One jaw of a sprue gripper also carries its part detection. 1,500 a year; all positions from its pivot.

With the jaw open:
- It turns on a 3.005 mm dowel in a 6.6 mm slot, and closes by 11.1° against a flat face 11 mm ahead.
- A piston pushes outward 18.5 mm behind, with up to 151 N; a spring, 4.5 mm inside, stands 6.2 mm ahead. Both meet it 1.5 mm inward.

With the jaw turned 11.5° inward:
- The gripping line lies 10.25 mm inward and reaches at least 36 mm ahead.
- A feeler, 2.66 mm thick, swings on a 3 mm pin (15 ahead, 6.9 inward) round a 2.5 mm stop pin (40 ahead, 7.2 inward). Its spring, 2 mm across, stands 26 ahead, 1.2 inward.
- A switch, 6.5 mm wide, lies on the back, along a line 3.5 mm outward at the pivot and falling 6.5° to the tip. Its 4 mm face, 35 mm ahead, needs 2.4 mm free of metal.
- Its M3 clamp screw enters sideways, 22 ahead, 1.8 inward.

The feeler has to reach from the sprue to the switch, so the finger is split along its middle. A 2.9 mm slit in 6.5 mm of thickness leaves two cheeks of 1.8 mm, which carry the teeth and both pins. It breaks through the back only from 28 mm on; nearer the pivot, solid metal joins the cheeks.

The jaw is cast in 304 with its teeth, ground, then slit, drilled and tapped. One plane, 1.5 mm inward, serves as tail face and spring seat.

The back follows the switch's 6.5° line. It has a seat 0.5 mm deep for the switch's foot and, under the sensing face, a notch 8.3 mm long and 2.4 mm deep, so the finger's own steel cannot trip the switch.

The hinge hole leaves 1.05 mm of cheek above the tooth grooves. That is thin, but the teeth take the grip and the pin only guides. A 2.2 mm pocket holds the feeler's spring.

The part in FreeCAD (millimetres):

```python
"""Sensing jaw."""

import FreeCAD as App
import Part
from FreeCAD import Vector
from math import asin, atan, cos, degrees, radians, sin, sqrt, tan

BODY_L = 50
EDGE_BREAK = 0.3
PIVOT_X, PIVOT_Y = -39, 11
PIN_RUN_D = 3.07
LAND_Y = 9.5
SPRING_ARM = 6.2
JAW_T, JAW_SWING, HOLE_CHAMFER = 6.5, 11.5, 0.1
CLOSED_GAP = 1.5  # between the teeth of parallel fingers
HEEL_ANGLE = 0.4  # the heels lie on the nose so many degrees short of parallel, so that an empty grip leaves the feeler untouched
NECK, NECK_R = 3.5, 1.6
HUB_R = 3  # round the pivot
TAIL_L, TAIL_W, TAIL_R = 26, 6, 1
TIP_R = 0.6
TOOTH_PITCH, TOOTH_DEPTH, TOOTH_FIRST, TOOTH_ROWS = 2.65, 0.8, 12.2, 5
SPIGOT_D, SPIGOT_H, SPIGOT_TAPER = 4.3, 1.5, 15  # centres the opening spring on its flat seat
SHOULDER_X, SHOULDER_Y, CORNER_R = 7, 5.9, 0.4
HINGE_X, HINGE_Y = 15, -6.9
STOP_X, STOP_Y = 40, -7.2
HINGE_PIN_D = 3
STOP_PIN_D = 2.5
SLIT_W = 2.9
SLIT_FLOOR, SLIT_OPEN_X, SLIT_R = -4.2, 28.2, 1.3
EYE_FLOOR, EYE_ROOM_TO = -3.5, 20  # the slit is deeper at its root, for the feeler's eye
BACK_ANGLE, SENSING_L, SENSING_TIP_R = 6.5, 43.5, 1.5
SEAT_FROM, SEAT_TO, SEAT_DEPTH, STEP_R = 17, 40.1, 0.5, 0.2  # shallow seat for the switch's foot
NOTCH_FROM, NOTCH_TO, NOTCH_DEPTH = 31, 39.3, 2.4  # keeps the finger's steel three ranges away from the sensing face, IEC 60947-5-2
SCREW_D = 3
SCREW_X = 22.5
SCREW_Y = -2.8
FEELER_SEAT_X = 26
FEELER_SEAT_Y = -1.2
FEELER_SEAT_D = 2.2


def turned(x, y, angle):
    a = radians(angle)
    return Vector(x * cos(a) - y * sin(a), x * sin(a) + y * cos(a), 0)


def square_to_body(ahead, outward):
    """A point of a jaw, measured from its pivot along and across the body while the jaw is open."""
    return turned(ahead, outward, -JAW_SWING)


def on_heel(y):
    """A point on the face of a jaw's heel."""
    return Vector(HEEL / cos(radians(HEEL_ANGLE)) + y * tan(radians(HEEL_ANGLE)), y, 0)


def on_back(x, y):
    """A point of the sensing jaw, measured along and away from the back of its finger."""
    return turned(x, y, -BACK_ANGLE) + Vector(0, NECK, 0)


HEEL = BODY_L + PIVOT_X
CREST = PIVOT_Y - CLOSED_GAP / 2
CLOSING_SWING = JAW_SWING - HEEL_ANGLE
TOOTH_SLANT = degrees(atan(TOOTH_ROWS * TOOTH_PITCH / 2 / JAW_T))
TAIL_FACE = LAND_Y - PIVOT_Y
THROAT = square_to_body(HEEL / cos(radians(CLOSING_SWING)) - TAIL_FACE * tan(radians(CLOSING_SWING)), TAIL_FACE)
HINGE, STOP, SCREW_AT = Vector(HINGE_X, HINGE_Y, 0), Vector(STOP_X, STOP_Y, 0), on_back(SCREW_X, SCREW_Y)
SEAT_RUN_OUT = sqrt(NECK_R**2 - (NECK_R - SEAT_DEPTH) ** 2)


def arc(start, middle, end):
    return Part.Arc(start, middle, end).toShape()


def rounded_run(start, corners, end):
    """Straight edges from start to end, rounded at the corners between. corners: pairs of point and radius."""
    points = [start] + [p for p, r in corners] + [end]
    edges = []
    last = start
    for before, (corner, r), after in zip(points, corners, points[2:]):
        back = (before - corner).normalize()
        ahead = (after - corner).normalize()
        half = back.getAngle(ahead) / 2
        first = corner + back * (r / tan(half))
        middle = corner + (back + ahead).normalize() * (r / sin(half) - r)
        edges.append(Part.LineSegment(last, first).toShape())
        last = corner + ahead * (r / tan(half))
        edges.append(arc(first, middle, last))
    edges.append(Part.LineSegment(last, end).toShape())
    return edges


def hub_edges():
    """The hub round the pivot where it stands out of the tail's face, from the tail to the finger."""
    reach = HUB_R + CORNER_R
    foot_y = TAIL_FACE - CORNER_R
    foot_x = sqrt(reach**2 - foot_y**2)
    half = asin(foot_x / reach) / 2
    feet = []
    for side in (-1, 1):
        on_face = square_to_body(side * foot_x, TAIL_FACE)
        middle = square_to_body(side * (foot_x - CORNER_R * sin(half)), foot_y + CORNER_R * cos(half))
        on_hub = square_to_body(side * foot_x * HUB_R / reach, foot_y * HUB_R / reach)
        feet.append((on_face, middle, on_hub))
    tail, finger = feet
    return [arc(*tail), arc(tail[2], square_to_body(0, -HUB_R), finger[2]), arc(*reversed(finger))]


def jaw_outline():
    """The sensing jaw seen from above."""
    tip = on_back(SENSING_L, 0)
    last_tooth = Vector(tip.x - (tip.y + CREST) * tan(radians(BACK_ANGLE)), -CREST, 0)
    step = [on_back(SEAT_TO, 0), on_back(SEAT_TO, -SEAT_DEPTH), on_back(NOTCH_TO, -SEAT_DEPTH)]
    notch = [on_back(NOTCH_TO, -NOTCH_DEPTH), on_back(NOTCH_FROM, -NOTCH_DEPTH), on_back(NOTCH_FROM, -SEAT_DEPTH)]
    shoulder = [Vector(SHOULDER_X, NECK - SHOULDER_X * tan(radians(BACK_ANGLE)), 0), Vector(SHOULDER_X, SHOULDER_Y, 0)]
    tail = [square_to_body(-TAIL_L, TAIL_FACE + TAIL_W), square_to_body(-TAIL_L, TAIL_FACE)]

    # The seat runs out in an arc towards the shoulder
    half = asin(SEAT_RUN_OUT / NECK_R) / 2
    run_out_x = SEAT_FROM + SEAT_RUN_OUT
    run_out = [
        on_back(run_out_x, -SEAT_DEPTH),
        on_back(run_out_x - NECK_R * sin(half), NECK_R - SEAT_DEPTH - NECK_R * cos(half)),
        on_back(SEAT_FROM, 0),
    ]

    hub = hub_edges()
    foot = sqrt((HUB_R + CORNER_R) ** 2 - (TAIL_FACE - CORNER_R) ** 2)
    finger_corners = [(THROAT, NECK_R), (on_heel(-CREST), TIP_R), (last_tooth, TIP_R), (tip, SENSING_TIP_R)]
    finger_corners += [(p, STEP_R) for p in step] + [(p, CORNER_R) for p in notch]
    tail_corners = [(p, CORNER_R) for p in shoulder] + [(p, TAIL_R) for p in tail]
    edges = rounded_run(square_to_body(foot, TAIL_FACE), finger_corners, run_out[0])
    edges.append(arc(*run_out))
    edges += rounded_run(run_out[2], tail_corners, square_to_body(-foot, TAIL_FACE))
    return Part.Face(Part.Wire(edges + hub))


def tooth_grooves():
    """Two crossed rows of V-grooves, which leave pyramid teeth."""
    rows = []
    spacing = TOOTH_PITCH * cos(radians(TOOTH_SLANT))
    flank = (TOOTH_DEPTH + spacing / 2) / 2
    for slant in (radians(TOOTH_SLANT), -radians(TOOTH_SLANT)):
        across = Vector(cos(slant), 0, -sin(slant))
        along = Vector(sin(slant), 0, cos(slant))
        start = Vector(TOOTH_FIRST, TOOTH_DEPTH - CREST, JAW_T / 2) - along * SENSING_L
        row = []
        for k in range(-TOOTH_ROWS, round(SENSING_L / TOOTH_PITCH)):
            root = start + across * (k * spacing)
            left = root - across * flank - Vector(0, flank, 0)
            right = root + across * flank - Vector(0, flank, 0)
            row.append(Part.Face(Part.makePolygon([root, left, right, root])).extrude(along * (2 * SENSING_L)))
        rows.append(Part.makeCompound(row))
    return rows


def spring_spigot():
    """The tapered stud that stands in the end coil of the opening spring."""
    top_r = SPIGOT_D / 2 - SPIGOT_H * tan(radians(SPIGOT_TAPER))
    return Part.makeCone(SPIGOT_D / 2, top_r, SPIGOT_H, square_to_body(SPRING_ARM, TAIL_FACE), square_to_body(0, -1))


def sensing_jaw_blank():
    """The sensing jaw before its holes and slit."""
    outline = jaw_outline()
    outline.translate(Vector(0, 0, -JAW_T / 2))
    blank = outline.extrude(Vector(0, 0, JAW_T)).fuse(spring_spigot()).removeSplitter()
    for row in tooth_grooves():
        blank = blank.cut(row)
    return blank.removeSplitter()


def countersink(at, r, side=1):
    """A 90 degree cone sunk into the upper (side 1) or the lower (side -1) face."""
    return Part.makeCone(r, 0, r, at + Vector(0, 0, side * JAW_T / 2), Vector(0, 0, -side))


def rounded_slot(x, y, length, height):
    """A block as wide as the slit, with its edges along y rounded."""
    block = Part.makeBox(length, height, SLIT_W, Vector(x, y, -SLIT_W / 2))
    return block.makeFillet(SLIT_R, [e for e in block.Edges if e.BoundBox.YLength > height / 2])


jaw = sensing_jaw_blank()
pivot = Vector(0, 0, 0)
jaw = jaw.cut(Part.makeCylinder(PIN_RUN_D / 2, JAW_T, Vector(0, 0, -JAW_T / 2)))
for side in (1, -1):
    jaw = jaw.cut(countersink(pivot, PIN_RUN_D / 2 + EDGE_BREAK, side))
for at, d in ((HINGE, HINGE_PIN_D), (STOP, STOP_PIN_D), (SCREW_AT, SCREW_D)):
    jaw = jaw.cut(Part.makeCylinder(d / 2, JAW_T, at - Vector(0, 0, JAW_T / 2)))
    jaw = jaw.cut(countersink(at, d / 2 + HOLE_CHAMFER))
# Slit for the feeler; it breaks through the back where the switch looks in
jaw = jaw.cut(Part.makeBox(SENSING_L, CREST, SLIT_W, Vector(HEEL - NECK_R, SLIT_FLOOR - CREST, -SLIT_W / 2)))
jaw = jaw.cut(rounded_slot(SLIT_OPEN_X, -CREST, SENSING_L, 2 * CREST))
# Room for the feeler's eye; it runs out in the throat
eye_room_l = EYE_ROOM_TO - HEEL + 2 * SLIT_R
jaw = jaw.cut(rounded_slot(EYE_ROOM_TO - eye_room_l, EYE_FLOOR - CREST, eye_room_l, CREST))
# Pocket for the feeler's spring
jaw = jaw.cut(Part.makeCylinder(FEELER_SEAT_D / 2, CREST, Vector(FEELER_SEAT_X, FEELER_SEAT_Y, 0), Vector(0, -1, 0)))

result = jaw.removeSplitter()
Part.show(result)
```
